Design the floor under two drone batteries, together 152 mm wide, 200 mm long and 6 kg. Distances run forward from the main frame's front face. The packs begin at 3 mm and rest on pads 34 × 12 mm, 47 mm to each side, at 6.5, 80 and 191.5 mm. The main frame is 5 mm thick and has a slot 60.2 mm wide for the floor; a front frame, from 154.5 to 157.5 mm, lets 152.2 mm of width through. Behind that there is room for 170 mm.

Straps 20 mm wide pass round packs and floor at 47.5 and 127.5 mm. Two stops under the front edge each need a pair of M3 screws, 38 and 56 mm from the middle, at 191.3 mm, with nothing standing up under the packs. A key must reach camera screws 24 mm to each side at 197.5 mm. The stops take 177 N in all; a hard landing presses down with an estimated 1,200 N. We need 50 a year.

The packs need a flat, light floor with many openings, so it is laser-cut from 3 mm phenolic laminate. The M3 holes are drilled and countersunk afterwards, which keeps the heads flush under the packs.

A 60 mm tab enters the main frame. The floor is 152 mm wide where it passes the front frame and 168 mm behind it, and the two shoulders stop against that frame. Slots 3 × 22 mm hold the straps beside the packs. Four windows, 50 × 60 mm, save mass; the 15 mm bar between them lies under the middle pads. Two notches in the front edge let the key down to the camera screws.

On the brief's six pads alone, one weak place is the overhang ahead of the front frame. If the front pads take about half of the landing load, 620 N × 34 mm over 152 × 3² / 6 mm³ gives some 92 MPa. That is close to what such laminate bears.

The floor is weaker still 17 mm behind that frame, where windows and strap slots leave 62 mm of its width. Nine tenths of the same moment, 18,800 N mm, over 62 × 3² / 6 mm³ gives some 200 MPa. The laminate doesn't bear that, so the floor can't carry a hard landing on those six pads. Two more of the same size and thickness are therefore asked of the pads' designer, at 156 mm, 47 mm to each side. They lie over the front frame, on solid floor 2.5 mm ahead of the windows, and lead some 770 N straight into it, instead of through the overhang.

Even if these two are squeezed by 0.5 mm, half their thickness, the overhang follows under some 90 N, at 7 GPa for the laminate. 90 N × 34 mm gives 13 MPa at the frame, and nine tenths of it some 30 MPa at the windows. The landing load is an estimate, so the floor still needs a drop test, with all eight pads in place.

The part in OpenSCAD (millimetres):

```openscad
// Battery floor. The straps stay threaded through its slots; the front frame stops at its shoulders.
// y runs aft, and the main frame's front face lies at y = -52.5; z runs up from the floor's underside.

$fn = 96;
eps = 0.01;

FIT = 0.1;  // play of a bonded slot or socket, each side
WEB = 3;
SPAR = 5;
FRAME_Y = -47.5;
NOSE_JOINT_Y = -210;
PACK = [76, 200, 84];
PACK_STOP = [25.4, 3.175, 30];  // leg, wall and length
PACK_STOP_X = 47;  // its place
STOP_SCREWS = [[-9, 15], [9, 15]];  // from its middle and its heel
STRAP_Y = [-180, -100];
STRAP_W = 20;
STRAP_T = 1.5;
PAN_Y = -266;
DAMPERS = [for (x = [-24, 24], y = [-16, 16]) [x, PAN_Y + y]];

PACK_Y = FRAME_Y - SPAR - 3 - PACK[1] / 2;
STOP_HEEL_Y = PACK_Y - PACK[1] / 2 - FIT - PACK_STOP[1];
FLOOR_SCREWS = [for (way = [1, -1], p = STOP_SCREWS) [way * PACK_STOP_X + p[0], STOP_HEEL_Y + p[1]]];
FLOOR_TAB = 60;

front = PACK_Y - PACK[1] / 2;
rear = FRAME_Y - SPAR;
side = PACK[0];
shoulder = NOSE_JOINT_Y + WEB + FIT;
half = [
    [side - 12, front], [side, front + 20], [side, shoulder], [side + 8, shoulder],
    [side + 8, rear], [FLOOR_TAB / 2, rear], [FLOOR_TAB / 2, FRAME_Y]
];

// The hole for an ISO 10642 M3 whose head lies at z = 0.
module countersink(depth) {
    rotate_extrude()
        polygon([[0, -depth - eps], [1.7, -depth - eps], [1.7, -1.66], [3.36, 0], [3.36, 2], [0, 2]]);
}

module rounded_rectangle(width, height, r) {
    offset(r = r)
        square([width - 2 * r, height - 2 * r], center = true);
}

module outline() {
    difference() {
        polygon(concat(half, [for (i = [len(half) - 1 : -1 : 0]) [-half[i][0], half[i][1]]]));

        // the front pair ends short of the pads over the front frame
        for (x = [-side / 2, side / 2], y = [-170, -95])
            translate([x, y])
                rounded_rectangle(50, 60, 10);

        for (way = [1, -1], y = STRAP_Y)
            translate([way * (side + STRAP_T), y])
                square([2 * STRAP_T, STRAP_W + 2], center = true);

        // for the key of the camera's rear screws
        for (p = DAMPERS)
            if (p[1] > front)
                translate([p[0], p[1] - 5])
                    hull()
                        for (y = [-5, 5])
                            translate([0, y])
                                circle(d = 10);
    }
}

difference() {
    linear_extrude(height = WEB)
        outline();
    for (p = FLOOR_SCREWS)
        translate([p[0], p[1], WEB])
            countersink(WEB);
}
```
